- Joins a wrist joint's reducer to the next link of a robot arm.
- Datum: the face on the next link, z = 0.
- Next link: recess Ø70 × 5 mm. Ten M3 screws with Ø7 washers stand in it beforehand, on Ø60 at 30° spacing, none at 0° and 180°. They are tightened from behind, at 1.3 Nm. A radial Ø2.6 hole for a locating screw goes through the recess's rim at 0°, z = 2.5.
- Reducer: face at z = 6.5, Ø36.02 bore, eight M3 on Ø44. Its fast-turning part starts at z = 10, with an Ø20 nose that reaches down to z = 6.2 and needs a 20 × 26 × 4 mm lip seal.
- A wire tube's hub sits in the middle: neck Ø11.96, rim Ø26 × 2 mm, level with the face, four M2 at radius 9.3.
- A fixed housing edge lies at z = 10; a spanner needs 3.5 mm before it.
- A sliding ring, bore Ø73.2, covers this gap from z = 5 to 11 and needs a Ø73 collar under it. It is pushed back for the spanner.
- Torque 34 Nm peak, 70 Nm if forced.
- Yearly need: 9,000.

The screws are already in place when the links meet, so the flange has keyholes. Openings of Ø7.6 let the washers through, and a 12° twist brings the shanks to the ends of 3.4 mm slots. A track 0.6 mm deep receives the washers. A radial M2.5 thread at 0°, where no screw stands, takes a screw that fixes the angle.

Each M3 pulls about 2,170 N. The slot leaves a washer some 22 mm² to bear on, or 100 N/mm². Outside the openings only 1.2 mm of rim remains. 7075-T6 suits both, and anodising protects it.

Turning puts the Ø69.92 pilot, the Ø36 spigot for the reducer and the Ø26 seal seat on one axis. The spigot ends at z = 9.5, 0.5 mm short of the turning part. The flange is 6.5 mm thick, which leaves the spanner its 3.5 mm. The reducer's screw heads are sunk, so the face sits flat.

The part in FreeCAD (millimetres):

```python
"""Small output flange."""

import math

import FreeCAD as App
import Part
from FreeCAD import Vector

WRIST_OFFSET = 102.5
PITCH = {2: 0.4, 2.5: 0.45, 3: 0.5, 4: 0.7, 6: 1, 8: 1.25, 10: 1.5}
CLEARANCE = {2: 2.4, 2.5: 2.9, 3: 3.4, 4: 4.5, 6: 6.6}
COUPLING_PLAY = 0.08
LEAD = 0.4

port_d, rim, span = 74, 48, WRIST_OFFSET
recess, pilot_d, lip_d = 5, 70, 73
coupling_r, coupling_places, twist = 30, 12, 12
locator, locator_length = 2.5, 8
flange, bolt, washer = 6.5, 3, (7, 0.6)  # at 1.3 Nm a screw, friction holds 97 Nm
gear_seat, brim, roller_width = -26.5, 2.5, 14
teeth, spline_pilot_d = 6.5, 36
output_bolt_r, output_bolts = 22, 8
cam_seal = (20, 26, 4)
tube_hub_d, tube_neck = 26, (12, 7.5)

SEAM_GAP = 0.2
LOCATOR_FLAT = 0.3
TUBE_HUB = 2

seat = rim - recess  # barrel axis to the port's seat
face = seat - span  # z of the output flange's face
washer_seat = flange - washer[1]
keyhole_d = washer[0] + 0.6
roller_face = gear_seat - brim - roller_width
cam_face = roller_face - teeth
hub_screw_r = tube_hub_d / 2 - 3.7
hub_height = cam_face - 0.5 - face
seal_floor = hub_height - cam_seal[2]
locator_seat = port_d / 2 - LOCATOR_FLAT  # on base, elbow and tool ring
counterbore = (1.5 * bolt + 1.5, bolt + 0.5)

UP, DOWN, INWARD = Vector(0, 0, 1), Vector(0, 0, -1), Vector(-1, 0, 0)


def polar(r, angle, z=0):
    return Vector(r * math.cos(math.radians(angle)), r * math.sin(math.radians(angle)), z)


def spaced(count):
    """Angles of an even pattern that leaves the x axis free."""
    return [(k + 0.5) * 360 / count for k in range(count)]


def coupling_angles():
    """Two places of the circle stay empty: at 0 and 180 degrees."""
    return [k * 360 / coupling_places for k in range(coupling_places) if k % (coupling_places // 2)]


def half_section(points):
    """The (r, z) outline of a round piece, ready to revolve."""
    corners = [Vector(r, 0, z) for r, z in points]
    return Part.Face(Part.makePolygon(corners + corners[:1]))


def ring(bore, d, z0, z1):
    outside = Part.makeCylinder(d / 2, z1 - z0, Vector(0, 0, z0))
    return outside.cut(Part.makeCylinder(bore / 2, z1 - z0, Vector(0, 0, z0)))


def hole(d, depth, place, direction):
    return Part.makeCylinder(d / 2, depth, place, direction)


def tapped(d, depth, place, direction):
    """A blind thread, with the tap drill two pitches deeper."""
    return [hole(d, depth, place, direction),
            hole(d - PITCH[d], depth + 2 * PITCH[d], place, direction)]


def thread_depth(d, engaged):
    return engaged + 2 * PITCH[d]


def keyhole(angle):
    """An arc slot for the bolt's shank that ends in a round opening for its head and washer."""
    end = angle + twist
    half = CLEARANCE[bolt] / 2
    head = keyhole_d / 2
    inner, outer = coupling_r - half, coupling_r + half

    def meet(r):
        """Where the slot's side of radius r runs into the round opening."""
        cosine = (r**2 + coupling_r**2 - head**2) / (2 * r * coupling_r)
        return end - math.degrees(math.acos(cosine))

    outer_end, inner_end = meet(outer), meet(inner)
    a, b = polar(outer, angle), polar(outer, outer_end)
    c, d = polar(inner, inner_end), polar(inner, angle)
    outline = Part.Wire([
        Part.Arc(a, polar(outer, (angle + outer_end) / 2), b).toShape(),
        Part.Arc(b, polar(coupling_r + head, end), c).toShape(),
        Part.Arc(c, polar(inner, (angle + inner_end) / 2), d).toShape(),
        Part.Arc(d, polar(coupling_r, angle) + polar(half, angle - 90), a).toShape(),
    ])
    return Part.Face(outline).extrude(Vector(0, 0, flange))


def plug_outline():
    """The pilot that enters a port, and the collar under the sliding ring."""
    r = (pilot_d - COUPLING_PLAY) / 2
    return [(r - LEAD, 0), (r, LEAD), (r, recess + SEAM_GAP), (lip_d / 2, recess + SEAM_GAP), (lip_d / 2, flange)]


def flange_outline():
    """Its spigot centres the circular spline and holds the seal that runs on the wave generator."""
    neck, rim, pilot, seal, top = tube_neck[0] / 2, tube_hub_d / 2 + 0.5, spline_pilot_d / 2, cam_seal[1] / 2, hub_height
    return [(rim, 0), *plug_outline(), (pilot, flange), (pilot, top - LEAD), (pilot - LEAD, top), (seal + LEAD, top), (seal, top - LEAD),
            (seal, seal_floor), (neck, seal_floor), (neck, TUBE_HUB + LEAD), (neck + LEAD, TUBE_HUB), (rim, TUBE_HUB)]


# The width of the shallow track that the coupling's washers lie in.
washer_track = washer[0] + 1

part = half_section(flange_outline()).revolve(Vector(0, 0, 0), UP, 360)
part = part.cut(ring(2 * coupling_r - washer_track, 2 * coupling_r + washer_track, washer_seat, flange))

# Keyholes for the hexagon heads with their washers, and the locating screw's thread
cuts = [keyhole(angle) for angle in coupling_angles()]
cuts += tapped(locator, thread_depth(locator, locator_length), Vector(locator_seat, 0, recess / 2), INWARD)

for angle in spaced(output_bolts):
    place = polar(output_bolt_r, angle)
    cuts.append(hole(CLEARANCE[bolt], flange, place, UP))
    cuts.append(hole(*counterbore, place, UP))

for angle in spaced(4):
    cuts.append(hole(2, seal_floor, polar(hub_screw_r, angle, seal_floor), DOWN))

for tool in cuts:
    part = part.cut(tool)

result = part.removeSplitter()
Part.show(result)
```
